This is the first ring of a pipette's volume counter, turned directly by the dial spindle: one turn is 100 µL. It shows ten figures and 5 µL marks, clicks every 5 µL, and moves the next ring by one figure a turn. Heights count from its lower face.

- Spindle: an 8 mm hexagon that slides 18 mm through the ring and is first inserted from above.
- Fixed tube: 11.74 mm at height 0, narrowing by 0.5° a side, ending at 9.8 mm.
- Next ring: carries this one at height 0. Its top 1.4 mm is toothed, 17.6 mm across.
- Pinion: axis 11.2 mm away, eight 20° teeth of module 0.8, up to 1 mm. Every other tooth reaches 2.4 mm, with a 4.3 mm hub above. Two teeth make one carry, and it must stay locked between carries.
- Window: shows 2.8 to 11.7 mm.
- Holding rib: underside at 12.3 mm, reaching in to 7.5 mm from the axis.
- Click nubs: two, opposite, of 0.8 mm radius, from 12.3 to 17.3 mm, pressing with a few newtons each.

Make 100,000 a year.

Spindle, clicks, figures and carry all meet in this ring, so each gets its own height. It is injection moulded in POM, which slides well on the spindle and under the nubs.

Two teeth at the bottom give the carry. The notched 17 mm rim above them locks the pinion's long teeth for the rest of the turn. Figures go on an unbroken 17.6 mm band from 2.8 to 9 mm, with 20 ticks above it.

The shoulder at 12 mm leaves 0.3 mm under the rib. Above it a 12.6 mm wheel, narrow enough to pass the rib, has 20 notches 0.4 mm deep: 100/20 = 5 µL a click.

The drive is an 8.1 mm hexagon. Its 0.05 mm a side lets the ring turn 0.05/2.3 rad, or 1.2°, each way, which is 0.35 µL. Only the top 2.8 mm is this close; a funnel below clears the spindle. Ticks and notches run along the pull, so the mould needs no slides.

The part in CadQuery (millimetres):

```python
"""Units ring."""

import cadquery as cq
from math import acos, cos, degrees, pi, radians, sin, tan

DRAFT = 0.5  # degrees a side
SLOPE = tan(radians(DRAFT))
PLAY = 0.2
CLOSE_PLAY = 0.1
SPINDLE_HEX = 8
RING_D, RIM_D, RING_H, UNITS_H, TICK_L, CLICKS = 17.6, 17, 7.4, 12, 3, 20
MODULE = 0.8
RING_TEETH = 20
BACKLASH = 0.16
TOOTH_H = 1.4
TOOTH_ANGLE = 360 / RING_TEETH
CLICK_R, CLICK_H, CLICK_DEPTH, NUB_R, DRIVE_H = 6.3, 5, 0.4, 0.8, 2.8
JOURNAL_D = 12


def polar(r, angle):
    return r * cos(radians(angle)), r * sin(radians(angle))


def revolved(*points):
    """A round body about Z from its (radius, height) corners."""
    return cq.Workplane("XZ").polyline(points).close().revolve(360, (0, 0, 0), (0, 1, 0))


def pin(d, wide, narrow):
    """A drafted peg or cored hole, d across at height wide."""
    return revolved((0, wide), (d / 2, wide), (d / 2 - SLOPE * abs(narrow - wide), narrow), (0, narrow))


def root_radius(teeth):
    return MODULE * (teeth / 2 - 1.25)


def tooth_gap(teeth, angle):
    """The space between two 20 degree involute teeth, at the angle."""
    pitch = MODULE * teeth / 2
    base, tip = pitch * cos(radians(20)), pitch + 1.1 * MODULE

    def involute(r):
        return tan(acos(base / r)) - acos(base / r)

    def half(r):
        return degrees((pi * MODULE + BACKLASH) / (4 * pitch) + involute(r) - involute(pitch))

    root = root_radius(teeth)
    root_y = root * tan(radians(half(base)))
    flank = [polar(r, half(r)) for r in (base, (base + tip) / 2, tip)]
    mirrored = [(x, -y) for x, y in flank]
    return (
        cq.Workplane("XY")
        .moveTo(root, -root_y)
        .lineTo(root, root_y)
        .lineTo(*flank[0])
        .threePointArc(flank[1], flank[2])
        .lineTo(tip + 1, 0)
        .lineTo(*mirrored[2])
        .threePointArc(mirrored[1], mirrored[0])
        .close()
        .extrude(2 * TOOTH_H)
        .rotate((0, 0, 0), (0, 0, 1), angle)
    )


def carry_drum(top):
    """From below: two carry teeth, the notched rim that locks the pinion, and the unbroken band for the numerals."""
    sector = (
        cq.Workplane("XY")
        .polyline([(0, 0), polar(RIM_D, -TOOTH_ANGLE), polar(RIM_D, TOOTH_ANGLE)])
        .close()
        .extrude(2 * TOOTH_H)
    )
    carry_teeth = (
        cq.Workplane("XY", origin=(0, 0, CLOSE_PLAY))
        .circle(RIM_D / 2)
        .extrude(TOOTH_H - CLOSE_PLAY)
        .intersect(sector)
        .cut(tooth_gap(RING_TEETH, -TOOTH_ANGLE))
        .cut(tooth_gap(RING_TEETH, TOOTH_ANGLE))
    )
    rim = cq.Workplane("XY", origin=(0, 0, TOOTH_H)).circle(RIM_D / 2).extrude(TOOTH_H)
    return (
        rim.union(carry_teeth)
        .cut(tooth_gap(RING_TEETH, 0))
        .union(pin(2 * root_radius(RING_TEETH) + 0.1, TOOTH_H, 0))
        .union(pin(RING_D, top, 2 * TOOTH_H))
    )


top, ceiling, drive = UNITS_H + CLICK_H, UNITS_H - 1.8, SPINDLE_HEX + CLOSE_PLAY
ring = carry_drum(UNITS_H - TICK_L).union(pin(RIM_D, UNITS_H - TICK_L, UNITS_H))

# a tick every 5 uL
ticks = (
    cq.Workplane("XY", origin=(0, 0, UNITS_H))
    .polarArray(RIM_D / 2, 0, 360, CLICKS)
    .rect(0.8, 0.5)
    .extrude(-TICK_L)
)
ring = ring.cut(ticks)

# a rounded click notch for each tick
wheel = (
    cq.Sketch()
    .circle(CLICK_R)
    .parray(CLICK_R - CLICK_DEPTH + NUB_R, 0, 360, CLICKS)
    .circle(NUB_R, mode="s")
    .reset()
    .vertices()
    .fillet(NUB_R / 2)
    .reset()
)
ring = ring.union(cq.Workplane("XY", origin=(0, 0, UNITS_H)).placeSketch(wheel).extrude(CLICK_H))
ring = ring.cut(pin(JOURNAL_D + PLAY - 4 * SLOPE * RING_H, 0, ceiling))

# A close hexagon keys the ring to the spindle, and a funnel below it clears the spindle
ring = ring.cut(cq.Workplane("XY").polygon(6, drive / cos(radians(30))).extrude(top))
ring = ring.cut(
    revolved(
        (0, ceiling),
        (drive / 2 + 0.9, ceiling),
        (drive / 2 + 0.8, top - DRIVE_H - 2),
        (drive / 2 - 0.1, top - DRIVE_H),
        (0, top - DRIVE_H),
    )
)

result = ring
```
